- Passes 850 nm light between chips on a circuit board and a 12-fibre ferrule, turning it by 90°, and covers the bare chips.
- Datum: fibre axis y 0, z 0; x from the module's rear tip; millimetres. Board surface z -1.8.
- Four lasers and four photodiodes in a row at x 17.3, pitch 0.25, centred at y -1 and +1, faces 0.2 above the board. Their driver chips, with bond wires over them, cover x 14.3–16.9, y ±2.9.
- Ferrule: face at x 19.3, fibres at 0.25 pitch, two 0.7 holes at y ±2.3.
- A sprung clip, slid on rearward, holds the ferrule with 3 to 10 N. Its legs' inner faces lie at y ±4.75, with windows x 14.5–16.3, 1.1 high.
- Room: y ±5.4, z up to 2.6.
- Chips reach about 85 °C.
- 200,000 a year.

Light must cross the part, so I mould it in clear PPSU, which stands 85 °C. It is a lid 7 x 9.4 x 3.2 mm with 1 mm walls, glued to the board. Inside, 0.9 mm of height clears the wires.

Over the arrays the ceiling drops to 0.5 mm and carries twelve lenslets, 0.24 mm across to fit the pitch. A 45° face above them reflects the light without a coating, since the critical angle at an index of 1.64 is only 37.6°. Twelve flatter lenslets face the fibres from a recess 0.55 mm deep, so the ferrule can't touch them.

Two 0.69 mm posts with tapered tips locate the ferrule in its holes. They are moulded by the same side core as the fibre lenslets, so the two stay in register. A barb on each side catches the clip; it slopes towards the ferrule, the way the clip comes on, and is square behind.

CAD program (FreeCAD, mm):

```python
"""Lens block. About the optical axis: twelve lenses over the arrays, a mirror, and twelve before the fibres."""

import math
import FreeCAD as App
import Part
from FreeCAD import Vector

draft = 1
card_t = 1
card_z = 2.25
card_top = card_z + card_t
axis_z = 5.05
pin_d = 0.7
pin_y = 2.3
fibre_pitch = 0.25
optic_x = 17.3
lens_rear, lens_face, lens_half, lens_h, lens_wall, wire_room = 12.3, 19.3, 4.7, 3.2, 1, 0.9
lenslet_r, chip_radius, fibre_radius, conic, chip_gap, fibre_gap = 0.12, 0.16, 0.3, -2.7, 0.5, 0.55  # aspheres for an index of 1.64
post_l, post_lead, barb_x, barb_h, barb_out = 1.5, 0.2, (14.5, 16), 1, 0.5

X, Y, Z = Vector(1, 0, 0), Vector(0, 1, 0), Vector(0, 0, 1)


def outline(xs, ys, z, inset=0, r=0):
    """A rectangle at height z, drawn in by the inset, with corners of radius r."""
    x0, x1 = xs[0] + inset + r, xs[1] - inset - r
    y0, y1 = ys[0] + inset + r, ys[1] - inset - r
    corners = [Vector(x1, y1, z), Vector(x0, y1, z), Vector(x0, y0, z), Vector(x1, y0, z)]
    if not r:
        return Part.makePolygon(corners + corners[:1])
    arcs = [Part.makeCircle(r, c, Z, 90 * n, 90 * n + 90) for n, c in enumerate(corners)]
    edges = []
    for n, arc in enumerate(arcs):
        edges.append(Part.LineSegment(arcs[n - 1].Vertexes[-1].Point, arc.Vertexes[0].Point).toShape())
        edges.append(arc)
    return Part.Wire(edges)


def block(xs, ys, zs, taper=0, r=0):
    """A pad or pocket over xs by ys, which narrows by its taper from the first of zs to the second."""
    height = zs[1] - zs[0]
    plan = outline(xs, ys, zs[0], r=r)
    if not taper:
        return Part.Face(plan).extrude(Z * height)
    inset = abs(height) * math.tan(math.radians(taper))
    end = outline(xs, ys, zs[1], inset, r - inset if r else 0)
    return Part.makeLoft([plan, end], True, True)


def pocket(xs, y, zs, taper=draft, r=0):
    return block(xs, (-y, y), zs, taper, r)


def lenslet(radius):
    """A hyperbolic cap with this radius at its vertex."""
    curve = [(r, r * r / (radius + math.sqrt(radius ** 2 - (1 + conic) * r * r))) for r in (lenslet_r * n / 8 for n in range(9))]
    sag = curve[-1][1]
    points = [Vector(r, 0, sag - z) for r, z in curve]
    spline = Part.BSplineCurve()
    spline.interpolate(points)
    sides = Part.makePolygon([points[-1], Vector(0, 0, 0), points[0]])
    profile = Part.Wire([spline.toShape()] + sides.Edges)
    return Part.Face(profile).revolve(Vector(0, 0, 0), Z, 360)


base = card_top - axis_z
top, ceiling, recess = base + lens_h, base + chip_gap, lens_face - fibre_gap
channels = [(n - 5.5) * fibre_pitch for n in range(12)]
chip_lens = lenslet(chip_radius).rotated(Vector(0, 0, 0), Y, 180)
fibre_lens = lenslet(fibre_radius).rotated(Vector(0, 0, 0), Y, 90)

lens = block((lens_rear, lens_face), (-lens_half, lens_half), (base, top), r=0.5)
# room for the chips and their wires
lens = lens.cut(pocket((lens_rear + lens_wall, lens_face - lens_wall), lens_half - lens_wall, (base, base + wire_room), r=0.3))
lens = lens.fuse(block((optic_x - 0.3, recess), (-1.8, 1.8), (base + wire_room, ceiling), taper=draft))

# 45 degree mirror
mirror = [(optic_x - 0.2, -0.2), (optic_x + 0.4, 0.4), (optic_x + 0.6, top), (optic_x - 1, top), (optic_x - 0.8, -0.2)]
mirror = Part.makePolygon([Vector(x, -2, z) for x, z in mirror + mirror[:1]])
lens = lens.cut(Part.Face(mirror).extrude(Y * 4))
lens = lens.cut(pocket((recess, lens_face), 1.7, (-0.6, 0.6), taper=0))

lens = lens.fuse([chip_lens.translated(Vector(optic_x, y, ceiling)) for y in channels])
lens = lens.fuse([fibre_lens.translated(Vector(recess, y, 0)) for y in channels])

# posts for the MT ferrule, with a lead-in
post_r = (pin_d - 0.01) / 2
post_straight = post_l - 2 * post_lead
tip_r = post_r - 2 * post_lead * math.tan(math.radians(25))
for y in (-pin_y, pin_y):
    lens = lens.fuse(Part.makeCylinder(post_r, post_straight, Vector(lens_face, y, 0), X))
    lens = lens.fuse(Part.makeCone(post_r, tip_r, 2 * post_lead, Vector(lens_face + post_straight, y, 0), X))

# barbs for the clip, which is pushed on along the fibres
barb = [(barb_x[0], lens_half), (barb_x[1], lens_half), (barb_x[0] + 0.4, lens_half + barb_out), (barb_x[0], lens_half + barb_out)]
barb = Part.makePolygon([Vector(x, y, -barb_h / 2) for x, y in barb + barb[:1]])
barb = Part.Face(barb).extrude(Z * barb_h)
lens = lens.fuse([barb, barb.mirror(Vector(0, 0, 0), Y)])

result = lens.removeSplitter()
Part.show(result)
```
